A quarter-turn hatch latch has a flat spring tongue, 14 mm wide and 0.8 mm thick, set on the 7 mm square end of a knob. The square stands 1.6 mm above the tongue. This piece goes over it and must press the tongue's root flat under an M4 lock nut 5 mm high. The M4 screw reaches 10.1 mm above the tongue. Two stop pegs nearby leave a free radius of 8.8 mm about the axis. In use the tongue is pushed with about 12 N, 33 mm from the axis, and the latch is turned by hand. 18 a year are needed.

The piece has to clamp the tongue and not the square, so its pocket must be deeper than the 1.6 mm that stands out. I make it 2.0 mm deep, which leaves 0.4 mm free above the square.

A blind square pocket is awkward to machine, and 18 a year do not pay for a mould, so it is printed in PA12. The pocket is 7.3 mm across for an easy fit.

The outside is 13.4 mm round: just inside the tongue's width and well clear of the pegs. That leaves 1.5 mm of wall at the pocket's corners and about 88 mm² of clamping face against the 12 N x 33 mm at the tongue's root.

At 3.6 mm thick it has a 1.6 mm roof under the nut, and 1.5 mm of screw still shows beyond the nut, so the locking ring is fully engaged. The screw hole is 4.5 mm.

The model, in CadQuery:

```python
"""Latch washer. It caps the knob's square and clamps the tongue's root."""

import cadquery as cq

RIB_PLAY = 0.3
CLEAR = {3: 3.4, 4: 4.5, 5: 5.5}  # clearance holes
TONGUE_W = 14
TONGUE_T = 0.8
LATCH_SQUARE = 7
LATCH_WASHER_T = 3.6

cap = (
    cq.Workplane("XY")
    .circle(TONGUE_W / 2 - RIB_PLAY)
    .extrude(LATCH_WASHER_T)
    .faces("<Z")
    .workplane()
    .rect(LATCH_SQUARE + RIB_PLAY, LATCH_SQUARE + RIB_PLAY)
    .cutBlind(-2.5 * TONGUE_T)
    .faces(">Z")
    .workplane()
    .hole(CLEAR[4])
)

result = cap
```
